Two cameras on the robot's front upright need a housing. Datum: the upright's crown, 4 mm below the screen head; measure forward and down. The upright's face is bowed to a 465 mm radius and is 210 wide.
- Forward camera: 64 x 24, 30 down, lens face 36 forward, looking level.
- Lower camera: 64 x 16, lens face 24 forward and 68 down, looking down and 29 degrees ahead.
- Each looks through a 1.5 mm infrared-passing acrylic pane with R3 corners: 98 x 43 in front, 72 x 12 below.
- Two 3.5 mm tapping screws come through the upright from behind at x ±50, 71 down, and reach about 10 mm past its face.

People brush against it and wipe it. It may stand at most 60 forward. 1,000 a year.

A small shell with bosses, pane seats and a curved rim comes from one small injection mould. I choose PC-ABS because people will bump it.

Level with the upright's crown it is 140 wide and 86 high; it is 112 wide in front and about 51 proud. Its sides run back round the bow, where it grows to about 143 x 89. The sides slope by 15 degrees, so it draws straight off the mould along the robot's length. The front leaves about 8 mm between the forward lens and its pane. The underside lies square to the lower camera's view, with 2 mm between lens and pane.

Walls are 2.5 mm. Each pane sits flush in a recess 1.5 deep, 0.3 larger all round at its floor, and is bonded to a ledge. The front recess is moulded. The lower one faces across the draw, so it is routed afterwards, which saves a slide. The front recess's walls follow the draw, 12 degrees off the pane's edges, so at the face the 0.3 shrinks to nothing above and grows to 0.6 below. Bond the front pane 0.15 low, which leaves at least 0.1 all round.

Two bosses meet the screws from behind, and no screw shows in front. The rim follows the upright's curve. The gate lies in a 1 mm pocket in the upper rim, where its scar can't hold the pod off and the head hides it.

The model, in FreeCAD:

```python
"""Pod."""

import math
import FreeCAD as App
import Part
from FreeCAD import Vector

PILOT = {2.2: 1.7, 2.9: 2.3, 3.5: 2.8, 3.9: 3.1}  # for tapping screws
COLUMN_W = 210
COLUMN_EDGE = 26
COLUMN_DEEP = 38
COLUMN_BOW = ((COLUMN_W / 2) ** 2 + (COLUMN_DEEP - COLUMN_EDGE) ** 2) / (2 * (COLUMN_DEEP - COLUMN_EDGE))
WALL = 2.5
POD_TOP, POD_H, POD_W, POD_FACE_W, POD_R = 1044, 86, 140, 112, 4.5
POD_BROW, POD_CHIN = (-40, -2.5), (-52, -57)
PANE, SLOT_PANE, PANE_T, PANE_R, PANE_PLAY, PANE_LEDGE = (98, 43), (72, 12), 1.5, 3, 0.3, 2
POD_BOSS_X, POD_BOSS_Z, POD_BOSS_D = 50, 973, 7
GATE_POCKET_W, GATE_POCKET_DEEP = 24, 1
LEFT = Vector(1, 0, 0)
BACK = Vector(0, 1, 0)
AHEAD = Vector(0, -1, 0)
SIDES = (1, -1)


def beside(points, distance):
    """An open polyline moved to its left."""
    points = [Vector(p[0], p[1], 0) for p in points]
    normals = [Vector(a.y - b.y, b.x - a.x, 0).normalize() for a, b in zip(points, points[1:])]
    return [p + (m + n) * (distance / (1 + m.dot(n))) for p, m, n in zip(points, [normals[0], *normals], [*normals, normals[-1]])]


def polygon(points):
    return Part.Face(Part.makePolygon([*points, points[0]]))


def rounded(size, radius, grow=0):
    x, y = size[0] - 2 * radius, size[1] - 2 * radius
    return Part.makePlane(x, y, Vector(-x / 2, -y / 2, 0)).makeOffset2D(radius + grow)


def pilot(d, deep, mouth, way):
    """A cored hole for a tapping screw, with draft."""
    r = PILOT[d] / 2 + 0.04
    return Part.makeCone(r, r - deep * math.tan(math.radians(0.6)), deep, mouth, way)


POD_PROFILE = ((0, 0), POD_BROW, POD_CHIN, (0, -POD_H))


def pod_face(a, b):
    """The middle of the pod's face from corner a to corner b, z outward."""
    tilt = math.degrees(math.atan2(a[1] - b[1], a[0] - b[0]))
    return App.Placement(Vector(0, (a[0] + b[0]) / 2, (a[1] + b[1]) / 2), App.Rotation(LEFT, tilt))


POD_FRONT, POD_UNDER = pod_face(*POD_PROFILE[1:3]), pod_face(*POD_PROFILE[2:])


def column_crown():
    """All that lies behind the column's bowed face."""
    return Part.makeCylinder(COLUMN_BOW, 6 * POD_H, Vector(0, COLUMN_BOW, -3 * POD_H))


def gate_pocket():  # in the pod's upper rim, under the head; it keeps the gate's vestige off the column
    wide, deep = GATE_POCKET_W / 2, GATE_POCKET_DEEP
    corners = ((wide, deep), (-wide, deep), (2 * deep - wide, -deep), (wide - 2 * deep, -deep))
    return polygon([Vector(x, y, -POD_H / 2) for x, y in corners]).extrude(Vector(0, 0, POD_H))


def pod_body(wall=0):
    slope = (POD_W - POD_FACE_W) / 2 / POD_CHIN[0] * POD_CHIN[0] / POD_BROW[0] if False else (POD_W - POD_FACE_W) / 2 / POD_CHIN[0]
    side = beside(POD_PROFILE, wall)
    side[0], side[-1] = side[0] + (side[0] - side[1]) * 0.3, side[-1] + (side[-1] - side[-2]) * 0.3
    top = [(s * (POD_W / 2 - wall * math.sqrt(1 + slope**2) - slope * y), y) for s, y in ((1, 30), (-1, 30), (-1, -60), (1, -60))]
    body = polygon([Vector(-POD_W, p.x, p.y) for p in side]).extrude(Vector(2 * POD_W, 0, 0))
    body = body.common(polygon([Vector(x, y, -2 * POD_H) for x, y in top]).extrude(Vector(0, 0, 4 * POD_H)))
    return body.makeFillet(POD_R - wall, [e for e in body.Edges if e.CenterOfMass.y < 0])


def pod_moulding():
    bosses = [Vector(s * POD_BOSS_X, 4, POD_BOSS_Z - POD_TOP) for s in SIDES]
    seat = (POD_FRONT * App.Placement(Vector(0, 0, -PANE_T), App.Rotation())).toMatrix()
    pod = pod_body().cut(pod_body(WALL))
    core = pod_body(WALL / 2)
    for boss in bosses:
        pod = pod.fuse(core.common(Part.makeCone(POD_BOSS_D / 2, POD_BOSS_D / 2 + 0.5, 45, boss, AHEAD)))
    pod = pod.removeSplitter()
    for boss in bosses:
        pod = pod.cut(pilot(3.5, 25, boss, AHEAD))
    pod = pod.cut(column_crown())
    pod = pod.cut(gate_pocket())
    pod = pod.cut(rounded(PANE, PANE_R, PANE_PLAY).transformed(seat).extrude(AHEAD * (2 * PANE_T)))
    return pod.cut(rounded(PANE, PANE_R, -PANE_LEDGE).transformed(seat).extrude(BACK * WALL))


def slot_steps():
    """The seat of the lower window and the opening behind it, each with its depth."""
    return (rounded(SLOT_PANE, PANE_R, PANE_PLAY), PANE_T), (rounded([side - 2 * PANE_LEDGE for side in SLOT_PANE], PANE_R), WALL + 0.5)


pod = pod_moulding()
for outline, deep in slot_steps():
    pod = pod.cut(outline.extrude(Vector(0, 0, -deep)).transformed(POD_UNDER.toMatrix()))

result = pod.removeSplitter()
Part.show(result)
```
